A servo motor's encoder needs a cover that keeps out dust and water jets and carries the outlet of its lead. Taking z rearward from the joint with the motor's rear shield, the cover goes over a spigot 57.96 mm across and 4.5 long with an O-ring, and is held by four M3 screws at radius 41.5, the first at 32° from horizontal. The circuit board and its wires fill a cylinder 55 mm across up to z = 20.5, and the cover must end by z = 36. The outlet, 22 x 14 mm, stands on a flat 36 mm above the axis, centred at z = 7.3; its M2 screws are at x = 7.8, z = 2.7 and x = -7.8, z = 11.9, and its wires come down in a rubber bush 7.9 mm across at x = 3.6, z = 9.1. We build 20,000 motors a year.

A cup with a side tower and ears suits die casting in A380; one slide forms the wire way.

The cup is 62 mm across, with a floor 2 mm thick and walls of 2 mm round the bored mouth and nearly 2.5 mm beyond it. Its floor begins at z = 21.3, just clear of the wires, so the cover ends at 23.3. The mouth is bored to 58 mm for the spigot and chamfered, so that the O-ring is not cut as it enters. Four ears on a 3.5 mm flange reach out to the M3 screws, which thus stay outside the seal.

The tower is milled flat at 36 mm for the outlet's gasket. Its M2 threads are blind, so no water can follow them into the cup. The 8 mm wire way tapers toward the inside, so the slide can draw. Two notches under the flange, 1.2 mm deep, give a tool a hold when the greased O-ring sticks.

CAD program (FreeCAD, mm):

```python
"""Encoder cover."""

import FreeCAD as App
import Part
from FreeCAD import Vector
from math import asin, cos, degrees, radians, sin, sqrt, tan

STOCK = 0.5  # left on cast faces that are machined
DRAFT = 1
PITCH = {2: 0.4, 2.5: 0.45, 3: 0.5, 4: 0.7}
CLEAR = {2: 2.4, 2.5: 2.9, 3: 3.4, 4: 4.5}
SPIGOT_L = 4.5
COVER_AT = 89
END_AT = 112.3
COVER_L = END_AT - COVER_AT
TIE_R = 41.5
TIE_ANGLE = 58
COVER_D, COVER_BORE_D, COVER_WALL, COVER_FLANGE_D, COVER_FLANGE_T = 62, 58, 2, 68, 3.5
COVER_SCREW_ANGLE = 90 - TIE_ANGLE
COVER_EAR_W = 6.4
TOWER_TOP, TOWER_L, TOWER_HOLE_D, TOWER_THREAD = 36, 14.6, 8, (2, 5.2)
NOTCH_W, NOTCH_H = 6, 1.2  # two pry notches under the flange
OUTLET_W = 22
SIGNAL_AT = 96.3
SIGNAL_SCREWS = [(-7.8, -4.6), (7.8, 4.6)]
SIGNAL_HOLE = (-3.6, 1.8)


def polar(radius, angle):
    return radius * cos(radians(angle)), radius * sin(radians(angle))


def circle_of(radius, count, start=0):
    return [polar(radius, start + 360 * k / count) for k in range(count)]


COVER_HOLES = circle_of(TIE_R, 4, COVER_SCREW_ANGLE)
COVER_NOTCHES = circle_of(COVER_FLANGE_D / 2, 2)
TOWER_SEAT = App.Placement(Vector(0, TOWER_TOP, SIGNAL_AT - COVER_AT),
                           App.Rotation(Vector(-1, 0, 0), Vector(0, 0, 1), Vector(0, 1, 0), "ZXY"))


def upright(corners):
    """A face in the x-z plane through (x, z) corners; a third number rounds that corner."""
    points = [Vector(c[0], 0, c[1]) for c in corners]
    ends, arcs = [], []
    for i, corner in enumerate(corners):
        p = points[i]
        if len(corner) == 3:
            radius = corner[2]
            u = (points[i - 1] - p).normalize()
            v = (points[(i + 1) % len(points)] - p).normalize()
            half = u.getAngle(v) / 2
            start, end = p + u * (radius / tan(half)), p + v * (radius / tan(half))
            middle = p + (u + v).normalize() * (radius / sin(half) - radius)
            ends.append((start, end))
            arcs.append(Part.Arc(start, middle, end).toShape())
        else:
            ends.append((p, p))
            arcs.append(None)
    edges = []
    for i, arc in enumerate(arcs):
        edges.append(Part.LineSegment(ends[i - 1][1], ends[i][0]).toShape())
        if arc:
            edges.append(arc)
    return Part.Face(Part.Wire(edges))


def turned(corners):
    """A half section revolved about the z axis."""
    return upright(corners).revolve(Vector(0, 0, 0), Vector(0, 0, 1), 360)


def oblong(x0, x1, y0, y1, z):
    return Part.makePolygon([Vector(x, y, z) for x, y in ((x0, y0), (x1, y0), (x1, y1), (x0, y1), (x0, y0))])


def drill_depth(size, depth):
    """To the point of the tap drill, under a thread of that depth."""
    return depth + 2.5 * PITCH[size] + 0.18 * (size - PITCH[size])


def tapped_hole(size, depth):
    """A blind thread from z = 0 downward, with its drilled run-out."""
    core, point = (size - PITCH[size]) / 2, drill_depth(size, depth)
    return turned([(0, 0), (size / 2, 0), (size / 2, -depth), (core, -depth), (core, 0.36 * core - point), (0, -point)])


COVER_BORE = [(COVER_BORE_D / 2 + 0.4, 0), (COVER_BORE_D / 2, 0.9), (COVER_BORE_D / 2, SPIGOT_L + 0.3), (COVER_BORE_D / 2 - 1, SPIGOT_L + 1.3)]


def flange_outline(inset, z):
    """The round flange with its four ears, drawn in by inset."""
    radius, half_w, blend = COVER_FLANGE_D / 2 - inset, COVER_EAR_W / 2 - inset, 4 + inset
    side = half_w + blend
    blend_x = sqrt((radius + blend) ** 2 - side ** 2)
    angle = degrees(asin(side / (radius + blend)))
    mid_x, mid_y = polar(blend, 135 - angle / 2)
    edges = []
    for k in range(4):
        turn = App.Rotation(Vector(0, 0, 1), COVER_SCREW_ANGLE + 90 * k)

        def at(x, y):
            return turn.multVec(Vector(x, y, 0)) + Vector(0, 0, z)

        edges += [
            Part.Arc(at(*polar(radius, -angle)), at(blend_x + mid_x, mid_y - side), at(blend_x, -half_w)).toShape(),
            Part.LineSegment(at(blend_x, -half_w), at(TIE_R, -half_w)).toShape(),
            Part.Arc(at(TIE_R, -half_w), at(TIE_R + half_w, 0), at(TIE_R, half_w)).toShape(),
            Part.LineSegment(at(TIE_R, half_w), at(blend_x, half_w)).toShape(),
            Part.Arc(at(blend_x, half_w), at(blend_x + mid_x, side - mid_y), at(*polar(radius, angle))).toShape(),
            Part.Arc(at(*polar(radius, angle)), at(*polar(radius, 45)), at(*polar(radius, 90 - angle))).toShape(),
        ]
    return Part.Wire(edges)


def encoder_cover_casting():
    inside = COVER_BORE_D / 2 - 0.3
    inset = (COVER_FLANGE_T + STOCK) * tan(radians(2 * DRAFT))
    flange = Part.makeLoft([flange_outline(0, -STOCK), flange_outline(inset, COVER_FLANGE_T)], True, True)
    cup = turned([(0, 0), (COVER_D / 2 + 2, 0), (COVER_D / 2 + 2, COVER_FLANGE_T), (COVER_D / 2, COVER_FLANGE_T, 1.5),
                  (COVER_D / 2 - 0.7, COVER_L, 3), (0, COVER_L)])
    half_w, y0, y1 = OUTLET_W / 2 + 0.3, 25, TOWER_TOP + 0.7
    inset = (TOWER_L + STOCK) * tan(radians(DRAFT))
    tower = Part.makeLoft([oblong(-half_w, half_w, y0, y1, -STOCK),
                           oblong(-half_w + inset, half_w - inset, y0 + inset, y1 - inset, TOWER_L)], True, True)
    casting = flange.fuse(cup).fuse(tower).removeSplitter()
    cavity = turned([(0, -STOCK), (inside, -STOCK), (inside - 0.8, COVER_L - COVER_WALL, 1.5), (0, COVER_L - COVER_WALL)])
    return casting.cut(tower_core()).cut(cavity)


def tower_core():
    """The wire way from the outlet into the cup"""
    radius, length = TOWER_HOLE_D / 2, 11
    start = TOWER_SEAT.multVec(Vector(*SIGNAL_HOLE, 1))
    way = Part.makeCone(radius, radius - length * tan(radians(2 * DRAFT)), length, start, Vector(0, -1, 0))
    return way.rotated(start, Vector(0, 1, 0), 90)  # seam on top


cover = encoder_cover_casting()
cover = cover.cut(turned([(0, -1), (48, -1), (48, 0), *COVER_BORE, (0, COVER_BORE[-1][1])]))
cover = cover.cut(Part.makeBox(OUTLET_W + 2, 2, 2 * TOWER_L,
                               Vector(-OUTLET_W / 2 - 1, TOWER_TOP, SIGNAL_AT - COVER_AT - TOWER_L)))
for x, y in COVER_HOLES:
    cover = cover.cut(Part.makeCylinder(CLEAR[3] / 2, COVER_L + 2, Vector(x, y, -1)))
for x, y in COVER_NOTCHES:
    cover = cover.cut(Part.makeCylinder(NOTCH_W / 2, NOTCH_H, Vector(x, y, 0)))
for x, y in SIGNAL_SCREWS:
    place = TOWER_SEAT * App.Placement(Vector(x, y, 0), App.Rotation())
    cover = cover.cut(tapped_hole(*TOWER_THREAD).transformed(place.toMatrix()))

result = cover.removeSplitter()
Part.show(result)
```
